When the owner pulls out a robot vacuum's dust drawer, dust must not fall back through its inlet. While the fan runs, the inlet has to stand open.

The inlet is a window 86 mm wide and 16 mm high in the drawer's upright front wall. Take its centre as origin. Your part works on the inside of that wall, which is flat ABS. A filter lies 13.5 mm above the centre, and the floor 22 mm below it; the side walls are at least 58 mm away. Air enters from the front and must then pass almost freely.

It meets grit, hair and an occasional rinse. We need 50,000 a year.

Suction has to open it and its own weight has to close it, so the part should be light and have no hinge to clog. A strip of soft rubber sheet does both when it is glued along its top edge only.

It measures 92 x 23 mm. That overlaps the window by 3 mm at each side and 3.5 mm above and below. The upper 3.5 mm is the glued strip, and it still ends 2 mm under the filter.

At 0.5 mm the flap weighs about 1.3 g. Spread over the window, that is 9 Pa, little for a fan to lift, and the sheet bends easily along the glue line.

The corners are rounded to 2 mm. A steel-rule die cuts the shape from sheet in one stroke, so no mould is needed.

The model, in CadQuery:

```python
"""Inlet flap."""

import cadquery as cq

THROAT_X, THROAT_Z, SILL_Z = (-40, 49), 55, 73

INLET = (THROAT_X[1] - THROAT_X[0] - 3, SILL_Z - THROAT_Z - 2)

flap = (
    cq.Workplane("XY")
    .box(INLET[0] + 6, INLET[1] + 7, 0.5, centered=(True, True, False))
    .edges("|Z")
    .fillet(2)
)

result = flap
```
